Above a machine's roof, the right side of its column leaves a gap through which a hand could reach rails, a moving head and a screw coupling. A guard must close it. Measure back from the column's front face and up from the roof. The column's side has M5 threads 60 and 225 mm back, each at 30 and 200 mm up. Its rear edge slopes from 312 mm back at the roof to 230 at the column's top, 230 mm up. The coupling reaches 196 mm up, with a motor above 231 mm. In front, the head's own cover ends 80 mm before the column's face and 70 mm inboard of its side. It travels with the head, and its top sinks from 524 to 130 mm above the roof. The place is dry but dusty, and nothing limits the guard outward. One per machine, 400 a year.

The guard is a plate with one flange: 2 mm DC01, laser cut, bent once and powder coated. Four M5 screws hold it on the column's side.

It starts 1 mm above the roof, so it never rests on it, and rises to 360 mm. From the side, that covers the whole coupling and the lower part of the motor. The front edge stands 130 mm before the column's face and so overlaps the head's cover by 50 mm. But a flat plate leaves the slot between the two open in front, 70 mm wide, and an arm passes through it to the moving head. So the front edge has a flange over its full height, which reaches 65 mm inward from the column's side and leaves 5 mm to the head's cover. With the head down, that cover also leaves the coupling's upper 66 mm open from the front, which the guard can't close from the column's side. The designer of the head's cover is asked to make it 230 mm taller, to stay level with the guard. Until it is, the coupling can be reached over the lowered head.

The rear edge follows the column's slope and stands at least 16 mm past it, which hides the casting's edge. Its upper corner is rounded generously, as it stands free above the column. The front part is unsupported for 190 mm beyond its screws. It would flex if someone leaned on it, as the flange stiffens only the front edge itself, and a hard push could bring the flange against the head's moving cover.

The part in CadQuery (millimetres):

```python
"""Column cover.

x runs to the right from the machine's middle, y back from its front and z up from the floor.
The column's right side is x = 200, its front face y = 1330, and the roof z = 1830.
"""

import cadquery as cq

TOP = 1830
SHEET = 2
CLEARANCE = {4: 4.5, 5: 5.5, 6: 6.6, 8: 9, 10: 11, 12: 13.5, 14: 15.5, 16: 17.5}


def grid(us, vs):
    return [(u, v) for u in us for v in vs]


COLUMN_HALF = 200
COLUMN_COVER_SCREWS = grid((1390, 1555), (1860, 2030))

FRONT, FOOT, CREST = 1200, TOP + 1, 2190
FLANGE = 65  # inward from the column's side; leaves 5 to the head's cover

# (y, z, corner radius); the front corners stay square for the flange
outline = [(FRONT, FOOT, 0), (1700, FOOT, 4), (1640, 1965, 300), (1490, CREST, 120), (FRONT, CREST, 0)]

cover = (
    cq.Workplane("YZ", origin=(COLUMN_HALF, 0, 0))
    .polyline([(y, z) for y, z, r in outline])
    .close()
    .extrude(SHEET)
)
for y, z, r in outline:
    if r:
        corner = cq.selectors.NearestToPointSelector((COLUMN_HALF + SHEET / 2, y, z))
        cover = cover.edges(corner).fillet(r)

# Front flange, with an inside bend radius of one thickness
flange = cq.Workplane("XY").box(FLANGE, SHEET, CREST - FOOT, centered=False)
flange = flange.faces("<X").edges("|Y").fillet(4)
cover = cover.union(flange.translate((COLUMN_HALF - FLANGE, FRONT, FOOT)))
for x, y, r in [(COLUMN_HALF, FRONT + SHEET, SHEET), (COLUMN_HALF + SHEET, FRONT, 2 * SHEET)]:
    bend = cq.selectors.NearestToPointSelector((x, y, (FOOT + CREST) / 2))
    cover = cover.edges(bend).fillet(r)

# Clearance holes
cover = (
    cover.copyWorkplane(cq.Workplane("YZ", origin=(COLUMN_HALF + SHEET, 0, 0)))
    .pushPoints(COLUMN_COVER_SCREWS)
    .hole(CLEARANCE[5])
)

result = cover
```
